The battery of a toy quadcopter slides in from behind until it clicks, and comes out when a child presses a tab on its top. This part is tab and hook in one, and rides in the battery's case. Datum: the underside of the case's roof, and the axis of the tab's slot; "ahead" is the way the battery goes in.

- Slot: 7.5 × 2.3 mm. The outer skin there is about 3 mm up.
- Catch on the toy, ABS: lower edge 0.4 mm up, holding face 5.4 mm ahead, 8 mm wide; its entry side slopes at 40°.
- On the slot's axis a 2 mm pin rises from below to −3.4 mm. A spring of 3.2 mm diameter stands round it from −10.8 mm: 8.3 mm free, 0.95 N/mm.
- An opening in the case ahead of the pin, 4.8 mm wide and ending 8 mm ahead, with a rim at −5.1 mm, must stay closed against fingers. Above the rim it narrows to 4.27 mm at the datum. The cell's top is at −8.8 mm.
- Contacts push the 19 g battery out with 2.8 N.
- Case and pin are ABS. 150,000 a year.

The click must work by pushing alone, so hook and catch meet on 40° slopes that press the latch down. Friction on the slope and in the guide adds up, and the motion locks at a coefficient of 0.47. ABS on ABS can exceed that. Acetal on ABS stays near 0.2 to 0.35, so the latch is moulded in acetal, red right through.

The hook rises 1.4 mm, which overlaps the catch by 1.0 mm. It is 4 mm wide, so the 2.8 N load bears on 4 mm². A press of 1.4 mm frees it with 0.4 mm to spare, and ends on the pin.

The tab is 7.2 × 2 mm with a crowned top about 2 mm proud of the skin, so it can still be felt when pressed. Shoulders 9.2 mm long stop it under the roof.

A sleeve slides on the pin and squeezes the spring to 5.7 mm: 2.5 N at rest, 3.4 N as the hook lets go. A hollow skirt reaches 1.4 mm below the opening's rim and closes the way to the cell.

CAD program (CadQuery, mm):

```python
"""Battery latch. The red tab on the tail, of acetal, which slides on the ABS of catch and case. Pressed down, its hook passes under the catch on the toy.
It runs in the case's slot and on the case's pin, which is also its lower stop; its shoulders bear on the case's roof on both sides of the spring.
Heights and places count from the toy's origin: the roof's underside is at z = 29.3, the slot's axis at x = 0, y = 27.2, and ahead is -y."""

from math import radians, tan
import cadquery as cq

SEAM = 18.5
RIB = 0.9
DRAFT = 1
DOWN = -1
LATCH_Y, LATCH_SIZE, LATCH_TOP, LATCH_CROWN, LATCH_TRAVEL = 27.2, (7.2, 2), 34.5, 0.5, 1.4
LATCH_ARM_WIDTH = 4
LATCH_ARM_BOTTOM = 27.6
LATCH_ARM_TOP = 29.3
HOOK_FRONT = 19.4
HOOK_REAR = 21.8
HOOK_TOP = 30.7
LATCH_SHOULDERS, LATCH_SLEEVE_D, LATCH_SLEEVE_BORE, LATCH_SLEEVE_END = (9.2, 2.4), 4.1, 2.25, 24.2
HOOK_LAND, HOOK_SLOPE = 0.2, 40  # hook and catch slope away behind their flats, so pushing the pack home presses the latch down until it clicks
LATCH_SKIRT_END = 22.8
LATCH_SKIRT_WALL = 1.1
SPRING_PIN_TOP = 25.9


def peg(d, tip, root, draft=DRAFT):
    """A round boss or core pin along z: d across at its tip, wider toward its root."""
    height = abs(root - tip)
    cone = cq.Solid.makeCone(d / 2, d / 2 + height * tan(radians(draft)), height, cq.Vector(0, 0, tip), cq.Vector(0, 0, root - tip))
    return cq.Workplane(obj=cone)


def rib(x0, x1, y0, y1, tip, root, draft=DRAFT):
    """A rib or core blade along z: these sizes at its tip, wider toward its root."""
    height = abs(root - tip)
    grow = height * tan(radians(draft))
    plane = cq.Plane(((x0 + x1) / 2, (y0 + y1) / 2, root), xDir=(1, 0, 0), normal=(0, 0, tip - root))
    return cq.Workplane(plane).rect(abs(x1 - x0) + 2 * grow, abs(y1 - y0) + 2 * grow).extrude(height, taper=draft)


def level(z, side):
    """A plane at that height that faces up or down, with y kept."""
    return cq.Plane((0, 0, z), xDir=(side, 0, 0), normal=(0, 0, side))


crown = LATCH_SIZE[0] ** 2 / (8 * LATCH_CROWN)
tab = (
    cq.Workplane("XY", origin=(0, LATCH_Y, LATCH_ARM_BOTTOM))
    .placeSketch(cq.Sketch().rect(*LATCH_SIZE).vertices().fillet(0.5))
    .extrude(LATCH_TOP - LATCH_ARM_BOTTOM + 1, taper=0.6)
    .intersect(cq.Workplane("XZ", origin=(0, LATCH_Y, LATCH_TOP - crown)).circle(crown).extrude(LATCH_SIZE[1], both=True))
    .faces(">Z").edges().fillet(0.35)
)

half, rear = LATCH_ARM_WIDTH / 2, LATCH_Y - LATCH_SLEEVE_D / 2
crest = HOOK_REAR - HOOK_LAND
nose = HOOK_TOP - (crest - HOOK_FRONT) * tan(radians(HOOK_SLOPE))
hook = (
    cq.Workplane("YZ")
    .polyline([
        (LATCH_Y, LATCH_ARM_BOTTOM), (LATCH_Y, LATCH_ARM_TOP), (HOOK_REAR, LATCH_ARM_TOP), (HOOK_REAR, HOOK_TOP),
        (crest, HOOK_TOP), (HOOK_FRONT, nose), (HOOK_FRONT, LATCH_ARM_BOTTOM),
    ])
    .close()
    .extrude(half, both=True)
)

skirt = (
    cq.Workplane(level(LATCH_ARM_BOTTOM, DOWN))
    .center(0, (HOOK_FRONT + rear + 0.2) / 2)
    .rect(LATCH_ARM_WIDTH, rear + 0.2 - HOOK_FRONT)
    .extrude(LATCH_ARM_BOTTOM - LATCH_SKIRT_END, taper=0.6)
)

length, width = LATCH_SHOULDERS
place = (0, LATCH_Y, 0)
result = (
    tab.union(hook)
    .union(skirt)
    .cut(rib(LATCH_SKIRT_WALL - half, half - LATCH_SKIRT_WALL, HOOK_FRONT + LATCH_SKIRT_WALL, rear - RIB, LATCH_ARM_BOTTOM, LATCH_SKIRT_END, 0.6))
    .union(rib(-length / 2, length / 2, -width / 2, width / 2, LATCH_ARM_TOP, LATCH_ARM_BOTTOM).translate(place))
    .union(peg(LATCH_SLEEVE_D, LATCH_SLEEVE_END, LATCH_ARM_BOTTOM).translate(place))
    .union(peg(LATCH_SLEEVE_D + 0.2, LATCH_ARM_BOTTOM + 1, LATCH_ARM_BOTTOM).translate(place))
    .cut(peg(LATCH_SLEEVE_BORE, SPRING_PIN_TOP + LATCH_TRAVEL, SEAM, 0.55).translate(place))
)
```
